This cap hides the axle nut of a mower wheel and keeps grass out. Datum: the floor of the wheel's round recess, which is 38.1 mm across. On the floor lie a 24 mm washer and an M8 lock nut; the spindle's end stands 13 mm high. Three catches, each 7 mm wide, reach inward to a diameter of 36.9 mm, with their undersides 6 mm above the floor. The tyre's outer face is at 16 mm, and the cap must not stand beyond it. It has to go on by hand, stay on through bumps and brushing hedges, and come off with a flat blade whenever the wheel is removed. 60,000 are needed each year.

Repeated snapping calls for a tough, springy plastic, so I mould the cap in polypropylene. Its skirt is 36.6 mm across and 1 mm thick at the foot. A bead of 37.8 mm passes under the catches and overlaps them by 0.45 mm.

Six slits, 2.6 mm wide at the foot and 11 mm high, let the skirt spring inward. Below the bead a long taper leads it past the catches; above it a 45° slope lets the bead slip back out without breaking. On a plain cap, though, a blade would find nothing to lift: the side is smooth and the gap round it only about 1 mm wide. So the top's edge has a notch above one of the slits, 8 mm wide, 2.4 mm inward and 5 mm down, through which the blade reaches under the top. The notch's faces lean 4°, because the mould's halves shut on each other there; at 2 mm inward they would leave a skin of skirt 0.2 mm thick in the corners. Grass can enter by the notch too, so a round wall hangs from the top about the washer and nut, 26 mm across inside, 1 mm thick at its root and ending 1 mm above the floor. It leaves the blade 2 mm of the top to lift by.

The cap is 15.4 mm high, 0.6 mm inside the tyre's face. Its top is 1.5 mm thick in the middle and clears the spindle's end by 0.4 mm. The mould parts at the bead. A 3 mm gap in the bead takes the gate, so that its stub can't rub in the recess. The cap goes on at any angle, so this gap can come to lie under a catch. If it were 6 mm wide, only 0.5 mm of bead would be gripped on each side and two catches would be left to hold the cap; at 3 mm, each catch keeps at least 4 mm of bead there.

CAD program (FreeCAD, mm):

```python
"""Hub cap. Its bead is ramped both ways, so that it snaps in and out.
The origin is on the wheel's axis, 20 mm below the floor of the recess; z points out of the wheel."""

import FreeCAD as App
import Part
from FreeCAD import Vector
from math import cos, radians, sin, tan

DRAFT = 0.7
SHUT_OFF = 4  # degrees of lean where steel shuts on steel
CAP_R = 18.3
CAP_TOP = 35.4
HUB_Z = (11, 20)
CAP_CATCH_Z = 26
CAP_BEAD = 0.6


def block(centre, size, height, draft, turn=0.0):
    """A block of that size at its foot. It narrows away from the foot with a positive draft, and a negative height hangs."""
    wires = []
    for rise in (0, height):
        lean = abs(rise) * tan(radians(draft))
        x, y = size[0] / 2 - lean, size[1] / 2 - lean
        wires.append(Part.makePolygon([Vector(-x, -y, rise), Vector(x, -y, rise), Vector(x, y, rise),
                                       Vector(-x, y, rise), Vector(-x, -y, rise)]))
    solid = Part.makeLoft(wires, True, True)
    solid.Placement = App.Placement(Vector(*centre), App.Rotation(Vector(0, 0, 1), turn))
    return solid


def around(radius, count):
    return [(radius * cos(radians(360 * k / count)), radius * sin(radians(360 * k / count))) for k in range(count)]


def cap_slits():
    """They let the cap's skirt spring."""
    return [block((x, y, HUB_Z[1]), (7, 2.6), 11, SHUT_OFF, turn=60 * k) for k, (x, y) in enumerate(around(CAP_R, 6))]


foot, bead = CAP_CATCH_Z, CAP_R + CAP_BEAD
points = [(0, CAP_TOP - 0.5), (12, CAP_TOP - 0.5), (13, CAP_TOP), (CAP_R - 0.8, CAP_TOP),
          (CAP_R - 0.1, CAP_TOP - 0.7), (CAP_R, foot), (bead, foot - CAP_BEAD), (bead, foot - 2 * CAP_BEAD),
          (CAP_R - 0.3, HUB_Z[1]), (CAP_R - 1.3, HUB_Z[1]), (CAP_R - 1.5, CAP_TOP - 2),
          (14, CAP_TOP - 2), (13.85, HUB_Z[1] + 1), (13.15, HUB_Z[1] + 1), (13, CAP_TOP - 2),  # wall round the washer and nut
          (0, CAP_TOP - 2)]
profile = Part.Face(Part.makePolygon([Vector(x, 0, z) for x, z in points + points[:1]]))
cap = profile.revolve(Vector(0, 0, 0), Vector(0, 0, 1), 360)
cap = cap.cut(cap_slits())
cap = cap.cut(block((CAP_R + 0.6, 0, CAP_TOP), (6, 8), -5, SHUT_OFF))  # notch for the blade; it runs into the slit below
for rise in (2 * CAP_BEAD, HUB_Z[1] - foot):  # a gap in the bead, in which the gate lies sunk
    cap = cap.cut(block((0, CAP_R + 1, foot - 2 * CAP_BEAD), (3, 2), rise, -DRAFT))

result = cap.removeSplitter()
Part.show(result)
```
